When a robot brakes in reverse, its 10 kg battery box pushes rearward with about 25 N, and over sills it tries to hop; one removable part must stop both and also carry the rear skirt. In mm from the centre line and the floor, the box is 176 wide with its lid at 203.5, and its rear face is level with the chassis flanges, which have M5 nuts at ±118 and ±146, 173 high. A handle on the box takes up ±52 to a height of 155 and must stay free, the skirt hangs on the part's rear face by M5 screws at ±142, 202 high, and a foam strip of 100 x 18 x 10 on the lid's rear end should be squeezed to 7. The yearly need is 1,000.

Box and flanges end in one plane, so a flat plate across the flanges already blocks the battery. I cut it from 3 mm steel, fold it once and zinc plate it.

The plate spans ±160 mm and runs from 160 to 211 mm high. Its lower edge passes 5 mm above the handle. Two tongues reach down to 135 mm, from 72 to 97 mm off centre. They overlap the box by 16 mm a side and leave the handle clear.

For the hopping, a 100 mm wide lip folds forward over the lid. Its underside is at 210.5 mm, so the 10 mm foam is squeezed to 7. The plate's top edge is notched beside the lip, so the bend has free ends.

Four 5.5 mm holes fix the plate to the chassis. Two M5 clinch nuts take the skirt, whose screws can then be driven from behind the robot.

The part in CadQuery (millimetres):

```python
"""Battery retainer."""

import cadquery as cq

END_X = 424
SKIRT_DEPTH = 42
UPSTAND_Z = 211
SKIRT_SCREW_Z = 202
END_SCREWS = (-142, 142)
SKIRT_X = END_X - SKIRT_DEPTH
THIN = 1.5
PLATE = 3
CLINCH = {3: 4.2, 4: 5.4, 5: 6.4, 6: 8.7}  # holes for self-clinching nuts
BAY_Y = 97
BAY_X = SKIRT_X - PLATE
BULKHEAD_Y, BULKHEAD_SCREWS, BULKHEAD_SCREW_Z = 167, (-146, -118, 118, 146), 173
BUFFER = (10, 18, 100)
BUFFER_GAP = 7
BATTERY_TOP = 202
LID_Z = BATTERY_TOP + THIN
FREE = {3: 3.4, 4: 4.5, 5: 5.5, 6: 6.6, 8: 9, 10: 11, 12: 13.5}  # clearance holes, ISO 273


def end_plate(half):
    """A plate across one end of the bay, from half of its outline; the end skirt hangs on it."""
    corners = half + [(-y, z, r) for y, z, r in half[::-1]]
    base = cq.Workplane("YZ", origin=(BAY_X, 0, 0))
    plate = base.polyline([(y, z) for y, z, r in corners]).close().extrude(PLATE)
    for y, z, r in corners:
        plate = plate.edges(cq.selectors.NearestToPointSelector((BAY_X + PLATE / 2, y, z))).fillet(r)
    bulkhead_holes = (
        cq.Workplane("YZ", origin=(BAY_X, 0, 0))
        .pushPoints([(y, BULKHEAD_SCREW_Z) for y in BULKHEAD_SCREWS])
        .circle(FREE[5] / 2)
        .extrude(PLATE)
    )
    skirt_holes = (
        cq.Workplane("YZ", origin=(BAY_X, 0, 0))
        .pushPoints([(y, SKIRT_SCREW_Z) for y in END_SCREWS])
        .circle(CLINCH[5] / 2)
        .extrude(PLATE)
    )
    return plate.cut(bulkhead_holes).cut(skirt_holes)


retainer = end_plate([
    (58, 160, 8), (72, 135, 4), (BAY_Y, 135, 4), (BAY_Y, 160, 6),
    (BULKHEAD_Y - 7, 160, 4), (BULKHEAD_Y - 7, UPSTAND_Z, 4), (78, UPSTAND_Z, 6), (58, 188, 4),
])

# holds the battery down
flange_x = BAY_X - PLATE - BUFFER[1]
flange_z = LID_Z + BUFFER_GAP
flange = (
    cq.Workplane("XZ")
    .moveTo(flange_x, flange_z)
    .lineTo(BAY_X - PLATE, flange_z)
    .tangentArcPoint((BAY_X, flange_z - PLATE), relative=False)
    .lineTo(BAY_X, 180)
    .lineTo(SKIRT_X, 180)
    .lineTo(SKIRT_X, flange_z - PLATE)
    .tangentArcPoint((BAY_X - PLATE, flange_z + PLATE), relative=False)
    .lineTo(flange_x, flange_z + PLATE)
    .close()
    .extrude(BUFFER[2] / 2, both=True)
)

result = retainer.union(flange)
```
